The last reducer of a robot wrist needs a housing in front of it that holds a seal round the turning tool flange. Distances run along the tool axis from the wrist centre.

- Reducer: 80 mm flange with its front at 88; 62 mm body up to 95; turning output, 50 mm across up to 95.5 and 32 mm up to 98.
- Six 3.4 mm holes on a 71 mm circle in that flange; M3 threads in the wrist body behind it, starting at 81 and 8 mm deep. Nothing else holds the reducer.
- The wrist body's bore is 81.5 mm wide and ends at 93.
- Tool flange: 40 mm hub turning inside; its 63 mm disc starts at 126.
- Seal 40 × 62 × 7, and in front of it a cover ring that needs six M3 threads on the 71 mm circle, with 5 mm left for the ring and its gap.
- IP67, washed down; load moment 22 N m on the reducer.
- 300 a year.

Everything it meets is round and on one axis, so it is turned from aluminium tube. 6061 keeps weight off the tilting wrist, and paint protects the outside.

The piece runs from 88 to 121 and is 81 mm across, which slips into the wrist's bore with 0.25 mm to spare. A 62 mm bore centres it on the reducer's body. In front of that the bore narrows to 54 mm and clears the output, and its shoulder at 114 backs the seal. The 62 mm seat at the front takes the seal flush.

The same six M3 screws hold nose and reducer. Their heads are sunk 16 mm, which leaves 17 mm of aluminium under them. An M3 × 30 then passes the 7 mm flange and has 6 mm of thread in the wrist. The six threads for the cover ring lie halfway between these screws on the same circle.

The nose goes on with an unbroken ring of flange sealant on its back face, laid on the 2.3 mm of land between the bore's chamfer and the screw holes. With bare metal at 88 it would miss IP67: water that enters the 0.25 mm gap round the nose could creep through the joint into the reducer, behind the seal. Whoever takes the nose off cleans both faces and lays a new ring.

CAD program (FreeCAD, mm):

```python
"""Nose."""

import math

import FreeCAD as App
import Part
from FreeCAD import Vector

LEAD = 0.5  # lead-in chamfer
PITCH = {3: 0.5, 4: 0.7, 5: 0.8, 6: 1, 8: 1.25, 10: 1.5, 12: 1.75}
CLEAR = {3: 3.4, 4: 4.5, 5: 5.5, 6: 6.6, 8: 9, 10: 11, 12: 13.5}
COUNTERBORE = {3: 6.5, 4: 8, 5: 10, 6: 11, 8: 15, 10: 18}
REDUCER_6 = {"flange": 7, "pcd": 71, "count": 6, "screw": 3, "front_d": 62, "out": 17}
REDUCER_6_X = 81
NOSE_R = 40.5
NOSE_FRONT = 121


def polar(r, angle):
    return r * math.cos(math.radians(angle)), r * math.sin(math.radians(angle))


def ring(pcd, count, start=0.0):
    return [polar(pcd / 2, start + 360 * k / count) for k in range(count)]


def tap_drill(d):
    return round((d - PITCH[d]) * 20) / 20


def turned(outline):
    """The solid that an outline of (radius, height) sweeps about the Z axis."""
    points = [Vector(r, 0, z) for r, z in outline]
    face = Part.Face(Part.makePolygon(points + points[:1]))
    return face.revolve(Vector(0, 0, 0), Vector(0, 0, 1), 360)


def solid_round(side):
    """The same for an outline that closes on the axis."""
    return turned([(0, side[0][1]), *side, *([(0, side[-1][1])] if side[-1][0] else [])])


def counterbored(screw, depth, sink):
    head, shank = COUNTERBORE[screw] / 2, CLEAR[screw] / 2
    return solid_round([(head, 0), (head, -sink), (shank, -sink), (shank, -depth)])


def tapped(d, depth):
    r, floor = tap_drill(d) / 2, -depth - 3 * PITCH[d]
    return solid_round([(d / 2, 0), (d / 2, -depth), (r, -depth), (r, floor), (0, floor - 0.6 * r)])


C = LEAD

SEAL_6 = (62, 7)  # diameter, width
NOSE_BACK, OUTPUT_6_X = REDUCER_6_X + REDUCER_6["flange"], REDUCER_6_X + REDUCER_6["out"]
NOSE_SCREWS = ring(REDUCER_6["pcd"], REDUCER_6["count"])
RING_SCREWS = ring(REDUCER_6["pcd"], REDUCER_6["count"], 30)
NOSE_SINK = 16

# its back face gets a ring of flange sealant, inside the screw holes
outside = [(NOSE_R - C, NOSE_BACK), (NOSE_R, NOSE_BACK + C), (NOSE_R, NOSE_FRONT)]
bore = [
    (REDUCER_6["front_d"] / 2 + C, NOSE_BACK),
    (REDUCER_6["front_d"] / 2, NOSE_BACK + C),
    (REDUCER_6["front_d"] / 2, OUTPUT_6_X - 2),
    (27, OUTPUT_6_X - 2),
    (27, NOSE_FRONT - SEAL_6[1]),
    (SEAL_6[0] / 2, NOSE_FRONT - SEAL_6[1]),
    (SEAL_6[0] / 2, NOSE_FRONT - C),
    (SEAL_6[0] / 2 + C, NOSE_FRONT),
]

nose = turned(outside + bore[::-1])

# screws
screw = counterbored(REDUCER_6["screw"], NOSE_FRONT - NOSE_BACK, NOSE_SINK)
nose = nose.cut([screw.translated(Vector(x, y, NOSE_FRONT)) for x, y in NOSE_SCREWS])

# ring threads
thread = tapped(3, 8)
nose = nose.cut([thread.translated(Vector(x, y, NOSE_FRONT)) for x, y in RING_SCREWS])

result = nose
Part.show(result)
```
